Design the toothed wheel on a gearmotor's output shaft. It drives two belts, one to the front and one to the rear of an underwater robot.

The shaft is 8 mm in diameter, with a 3 × 20 mm cross pin. From the pin's axis, a fixed housing face lies 5 mm inboard and the shaft's tip 19.5 mm outboard. An M5 screw in the tip holds a 35 mm washer, which should bear on the wheel 20 mm outboard.

Both belts are HTD 5M, 9 mm wide, with 85 teeth. They run to 30-tooth pulleys at 150 mm centres. One lies from 1 mm inboard to 8 mm outboard of the pin's axis, the other from 10.5 to 19.5 outboard.

The shaft turns at 52 rpm either way and the rollers need 35. Torque is 2 N m rated, 4 N m peak. The wheel runs in pool water with no grease. We build 40,000 a year.

The speed ratio and the belt's length both give 20 teeth. Acetal suits wet running against a polyurethane belt, and moulding gives the tooth form directly.

One toothed rim carries both belts. A 35 mm cheek guides the inner belt. The outer end stays open so that belts slide on, and the washer then closes it.

A slot in the inner face drops over the cross pin and seats on it. At 4 N m each exposed 6 mm of pin pushes with about 290 N. That is 16 MPa over the pin's full width, but a round pin meets the slot's flat wall on a line. Acetal, with a stiffness of about 2,800 MPa, flattens there to a strip about 0.34 mm wide, and the pressure peaks near 180 MPa. Under a line it starts to yield at a peak of about 115 MPa, 1.8 times its 65 MPa in tension, so at 4 N m the pin beds in. Even if the wall bore only 65 MPa, the dent would stop at about 0.7 mm wide and 0.05 mm deep. The slot carries the torque with at most that little extra play on either side. The screw therefore only holds the wheel on and carries no torque.

The bore is moulded small and reamed to 8.03 mm, because draft would let the wheel tilt on the shaft. Hollowing between rim and hub leaves about 2.4 mm under the teeth, which avoids thick sections that sink. The teeth have half a degree of draft from mid-length.

The part in CadQuery (millimetres):

```python
"""Pinion. It seats on the shaft's cross pin, which drives it by the slot. The bore is reamed.

z runs outboard along the shaft from the robot's middle plane. The cross pin's axis lies at z = 165, along x.
"""

import math
import cadquery as cq

WALL = 2.5
DRAFT = 0.7
PITCH = 5
PINION_TEETH = 20
BELT_LAND = 0.57
GAP_DEPTH, GAP_R, GAP_FLANK, GAP_TIP, TOOTH_DRAFT = 2.2, 1.6, 6, 0.5, 0.5
WHEEL_IN = 162
WHEEL_OUT = 185
CHEEK_T = 1.5
PINION_CHEEK = 35
PINION_BORE = 8.03
DRIVE_PIN_X = 165
DRIVE_PIN_D = 3
DRIVE_PIN_L = 20


def lean(height, draft=DRAFT):
    return abs(height) * math.tan(math.radians(draft))


def polar(radius, degrees):
    return radius * math.cos(math.radians(degrees)), radius * math.sin(math.radians(degrees))


def cone(d, start, end, draft=DRAFT):
    height = abs(end - start)
    solid = cq.Solid.makeCone(
        d / 2, d / 2 - lean(height, draft), height, cq.Vector(0, 0, start), cq.Vector(0, 0, end - start)
    )
    return cq.Workplane(obj=solid)


def pin(d, start, end):
    return cq.Workplane("XY", origin=(0, 0, start)).circle(d / 2).extrude(end - start)


def slab(length, width, start, end, draft=DRAFT):
    return cq.Workplane("XY", origin=(0, 0, start)).rect(length, width).extrude(end - start, taper=draft)


def lead_in(d, at, way, size=0.6):
    """The chamfer at the mouth of a bore that runs from height at along way."""
    return cone(d + 2 * size, at, at + way * (size + 0.2), 45)


def pitch_radius(teeth):
    return teeth * PITCH / (2 * math.pi)


def rim_outline(teeth, z, grow):
    """The rim's outline at height z, with its teeth grown all round by grow."""
    outside = pitch_radius(teeth) - BELT_LAND
    centre = outside - GAP_DEPTH + GAP_R
    gap_r, tip_r, land_r = GAP_R - grow, GAP_TIP + grow, outside + grow

    # the centre of the rounding between a gap's flank and the land
    tip_at = outside - GAP_TIP
    rise = GAP_R + GAP_TIP - centre * math.sin(math.radians(GAP_FLANK))
    tip_angle = GAP_FLANK + math.degrees(math.asin(rise / tip_at))
    tip = cq.Vector(*polar(tip_at, tip_angle), z)

    # one side of the gap, from the land to the foot of the flank
    upper = [
        cq.Vector(*polar(land_r, tip_angle), z),
        tip + cq.Vector(*polar(tip_r, (tip_angle + GAP_FLANK - 90) / 2), 0),
        tip + cq.Vector(*polar(tip_r, GAP_FLANK - 90), 0),
        cq.Vector(centre, 0, z) + cq.Vector(*polar(gap_r, 90 + GAP_FLANK), 0),
    ]
    lower = [cq.Vector(p.x, -p.y, p.z) for p in upper]
    land = [cq.Vector(*polar(land_r, a), z) for a in (180 / teeth, 360 / teeth - tip_angle)]
    edges = [
        cq.Edge.makeThreePointArc(*lower[:3]),
        cq.Edge.makeLine(lower[2], lower[3]),
        cq.Edge.makeThreePointArc(lower[3], cq.Vector(centre - gap_r, 0, z), upper[3]),
        cq.Edge.makeLine(upper[3], upper[2]),
        cq.Edge.makeThreePointArc(upper[2], upper[1], upper[0]),
        cq.Edge.makeThreePointArc(upper[0], *land),
    ]
    return cq.Wire.assembleEdges(
        [
            edge.rotate(cq.Vector(0, 0, 0), cq.Vector(0, 0, 1), i * 360 / teeth)
            for i in range(teeth)
            for edge in edges
        ]
    )


def toothed(teeth, start, end):
    """An HTD 5M rim, of its size half way along, with a gap on +x and a lead-in at its end."""
    outside, way = pitch_radius(teeth) - BELT_LAND, math.copysign(1, end - start)
    grow = lean((end - start) / 2, TOOTH_DRAFT)
    outlines = [rim_outline(teeth, start, grow), rim_outline(teeth, end, -grow)]
    wheel = cq.Workplane(obj=cq.Solid.makeLoft(outlines, True))
    return wheel.cut(pin(2 * outside + 2, end - way / 2, end).cut(cone(2 * outside, end - way / 2, end, 30)))


floor = DRIVE_PIN_X + DRIVE_PIN_D / 2
pockets = (
    cone(2 * 10.8, WHEEL_IN, floor)
    .cut(cone(2 * 6.5, WHEEL_IN, floor, -DRAFT))
    .cut(slab(2 * DRIVE_PIN_L, DRIVE_PIN_D + 2 * WALL, WHEEL_IN, floor, -DRAFT))
)
pinion = (
    pin(PINION_CHEEK, WHEEL_IN, WHEEL_IN + CHEEK_T)
    .union(toothed(PINION_TEETH, WHEEL_IN + CHEEK_T, WHEEL_OUT))
    .cut(cone(21.6, WHEEL_OUT, floor + WALL))
    .cut(pockets)
    .union(cone(13.4, floor + WALL, WHEEL_OUT))
    .cut(slab(DRIVE_PIN_L + 0.8, DRIVE_PIN_D + 0.15, WHEEL_IN, floor))
    .cut(lead_in(PINION_BORE, WHEEL_IN, 1, 0.4))
    .cut(pin(PINION_BORE, WHEEL_IN, WHEEL_OUT))
)

result = pinion
```
